- Hangs from a hollow stalk under a drone's arm; holds a motor that spins a spray disc.
- Datum: the stalk's lower end; z up.
- Stalk: socket 25.7 mm wide at its mouth and 25.1 mm at its top, 30 mm deep; M4 cross bolt along y at z = 12. The motor's cable comes down inside.
- Motor: 32 × 65 mm, 245 g, shaft down, lower face at z = −101. Its top has two M3 threads 14 mm apart and a 7.6 mm plug socket between them.
- The 60 mm disc, at z = −112, turns at 15,000 rpm and sucks air from above.
- Valve: upright, 25 mm off the axis toward −x, M10 × 1 stud 8 mm long, 3 mm lead to the motor's plug. It passes 5 L/min of pesticide at 1 bar.
- A guard with a 35.3 mm spigot closes the lower end at z = −94. Its scoop, whose mouth lies at that height straight below the valve, takes the liquid to the disc's middle.
- 4,000 a year.

The motor works hard in a closed space, so I let the disc cool it. Air enters a window high in the side and runs down a gap of 1.2 to 1.8 mm round the motor. The motor hangs from a 3 mm deck, which also parts its room from the cable way. Water that runs down the stalk leaves that way by a 3.5 mm drain into the air window.

PP with glass resists the chemicals and moulds in one piece with the feed pipe, which runs down outside the motor's room. The pipe's bore steps down where the upper and lower core pins meet. At its narrowest, 5.5 mm, 5 L/min flows at about 3.5 m/s.

The mould parts at a belt at z = −62, and the walls taper both ways from it. Fins stiffen the body, two of them flanking the air window. The spigot enters the stalk 24 mm deep. The cross-bolt hole, lead hole, drain and valve thread are cut afterwards.

The part in build123d (millimetres):

```python
"""Atomizer head."""

from collections import namedtuple
from math import radians, tan
from build123d import *

DRAFT = 1
SHUT_OFF = 3  # where the halves of a mould close on each other along the pull
TUBE_D = 45
HOSE_X = -11
STALK_X = 14
STALK_D = 33
STALK_L = 171
STALK_BOLT_Z = -159
HEAD_D, HEAD_DECK, HEAD_BELT, HEAD_L, HEAD_SPIGOT = 42, -36, -62, 94, 24  # from the stalk's end
FIN_TURN, INTAKE = 24, (10, 15.3, -32, -58)  # the air intake between the outer fins: width, back, top and foot
FEED_X = HOSE_X - STALK_X
FEED_TOP = -22
VALVE_LEAD = (3.5, -10)
DRAIN_D, DRAIN_Z = 3.5, HEAD_DECK + 4.5  # from the floor of the cable way into the intake
SPINNER_SCREW = 7
SMALL_SOCKET = (7.6, 9)
SIGNAL_D = 3
FITTING_STUD = 8
FINE_PITCH = {10: 1, 12: 1.5, 20: 1.5}
Drilled = namedtuple("Drilled", "at along d depth tap tap_depth ream pitch", defaults=(0, 0, 0, 0))
DOWN = (0, 0, -1)


def lean(depth, angle=DRAFT):
    return abs(depth) * tan(radians(angle))


def both_sides(half):
    """An outline from its half on +y."""
    return [*half, *((x, -y) for x, y in half[::-1] if y)]


def four(x, y):
    return [(x, y), (-x, y), (-x, -y), (x, -y)]


def rectangle(w, h, x=0, y=0):
    return [(x + u, y + v) for u, v in four(w / 2, h / 2)]


def prism(outline, start, end, draft=0, r=0, on=Plane.XY, inset=0, end_r=0):
    """The outline, its corners rounded by r, from start to end along the plane's normal; it narrows by the draft, and end_r rounds its end."""
    clockwise = sum((b[0] - a[0]) * (b[1] + a[1]) for a, b in zip(outline, [*outline[1:], outline[0]])) > 0
    with BuildPart() as part:
        with BuildSketch() as sketch:
            Polygon(*(outline[::-1] if clockwise else outline), align=None)
            if inset:
                offset(amount=-inset, kind=Kind.INTERSECTION)
            if r:
                fillet(sketch.vertices(), r)
        extrude(amount=abs(end - start), taper=draft)
        if end_r:
            fillet(part.faces().sort_by(Axis.Z)[-1].edges(), end_r)
        if end < start:
            mirror(about=Plane.XY, mode=Mode.REPLACE)
    return part.part.transform_shape(on.offset(start).reverse_transform)


def turning(profile, on=Plane.XY):
    """The profile of (radius, height), revolved about the plane's normal."""
    with BuildPart() as part:
        with BuildSketch(Plane.XZ):
            Polygon(*profile, align=None)
        revolve(axis=Axis.Z)
    return part.part.transform_shape(on.reverse_transform)


def cone(d, start, end, draft=0, at=(0, 0), on=Plane.XY):
    r = d / 2 - lean(end - start, draft)
    return turning([(0, start), (d / 2, start), (r, end), (0, end)], Plane(on.from_local_coords(at), on.x_dir, on.z_dir))


def pad(*words, **more):
    add(prism(*words, **more))


def boss(d, start, end, draft=0, at=((0, 0),), on=Plane.XY):
    add([cone(d, start, end, draft, spot, on) for spot in at])


def bore(d, start, end, draft=0, at=((0, 0),), on=Plane.XY):
    add([cone(d, start, end, draft, spot, on) for spot in at], mode=Mode.SUBTRACT)


def drill(holes):
    """Drilled holes, with the drill's point and their thread or reamed size."""
    for hole in holes:
        r, wide = (hole.ream or hole.d) / 2, hole.tap / 2
        mouth = [(wide, -1), (wide, hole.tap_depth), (r, hole.tap_depth)] if 0 < hole.tap_depth < hole.depth else [(wide or r, -1)]
        foot = wide if hole.tap_depth >= hole.depth else r
        add(turning([(0, -1), *mouth, (foot, hole.depth), (0, hole.depth + 0.3 * hole.d)], Plane(hole.at, z_dir=hole.along)), mode=Mode.SUBTRACT)


def hose_port(d, at, along):
    """The fine thread of a hose fitting or valve."""
    return Drilled(at, along, d - FINE_PITCH[d], FITTING_STUD + 1.5 + 2 * FINE_PITCH[d], d, FITTING_STUD + 1.5, pitch=FINE_PITCH[d])


FRONT = Plane.XZ  # outlines on it are (x, z); its normal is -y
STALK_ROOT = TUBE_D / 2 - 10
STALK_TIP = STALK_D - 2 * lean(STALK_L - STALK_ROOT, 0.6)
HEAD_HOLES = [Drilled((0, STALK_TIP / 2 - 2, STALK_BOLT_Z + STALK_L), (0, -1, 0), 4.5, STALK_TIP - 2), hose_port(10, (FEED_X, 0, FEED_TOP), DOWN),
              Drilled((1 - STALK_TIP / 2, *VALVE_LEAD), (1, 0, 0), SIGNAL_D + 0.5, 6), Drilled((INTAKE[1], 0, DRAIN_Z), (-1, 0, 0), DRAIN_D, 6.5)]
FEED_STEP = HEAD_BELT + 3
SPINNER_SCREWS = both_sides([(0, SPINNER_SCREW)])


def head_rooms():
    """The cable way from above, and the motor's room from below."""
    return [cone(STALK_TIP - 8.6, HEAD_SPIGOT, HEAD_DECK + 3, 0.6), cone(HEAD_D - 6.4, -HEAD_L, HEAD_DECK, 0.6)]


def intake():
    width, back, top, foot = INTAKE
    return prism(rectangle(12, width, back + 6), top, foot, SHUT_OFF)


def head_moulding():
    """z = 0 is the stalk's end. The motor hangs under the deck, in the air that the disc draws; the liquid runs down a pipe beside it."""
    r, spigot = HEAD_D / 2, STALK_TIP / 2 - 2.2
    with BuildPart() as part:
        with BuildSketch(Plane.XZ):
            Polygon((0, HEAD_SPIGOT), (spigot - 0.35, HEAD_SPIGOT), (spigot, 0), (spigot + 1.2, 0), (spigot + 1.6, HEAD_DECK + 4.5), (r - 1.5, HEAD_DECK + 2),
                    (r - 0.4, HEAD_DECK), (r, HEAD_BELT), (r - 0.4, -HEAD_L), (0, -HEAD_L), align=None)
        revolve(axis=Axis.Z)
        for d, end in ((15.6, FEED_TOP), (10, -HEAD_L)):
            boss(d, HEAD_BELT, end, 0.6, [(FEED_X, 0)])
        pad(rectangle(5, 4.5, FEED_X + 4), HEAD_BELT, 4 - HEAD_L, 0.6)
        for turn, reach, top in ((90, 28, -44), (-90, 28, -44), (FIN_TURN, 30, -14), (-FIN_TURN, 30, -14)):
            fin = prism([(13, top), (reach, HEAD_BELT + 5), (reach + 0.2, HEAD_BELT), (13, HEAD_BELT)], -3, 3, on=FRONT)
            add((fin & prism(rectangle(80, 3.6), HEAD_BELT, 0, 0.6)).rotate(Axis.Z, turn))
        add([*head_rooms(), intake()], mode=Mode.SUBTRACT)
        for d, end in ((8.6, FEED_TOP), (6.2, -HEAD_L)):
            bore(d, end, FEED_STEP, 0.6, [(FEED_X, 0)])
        bore(3.3, HEAD_DECK, HEAD_DECK + 3, at=SPINNER_SCREWS)
        bore(SMALL_SOCKET[0] + 0.2, HEAD_DECK, HEAD_DECK + 3)
    return part.part


with BuildPart() as part:
    add(head_moulding())
    drill(HEAD_HOLES)

result = part.part
```
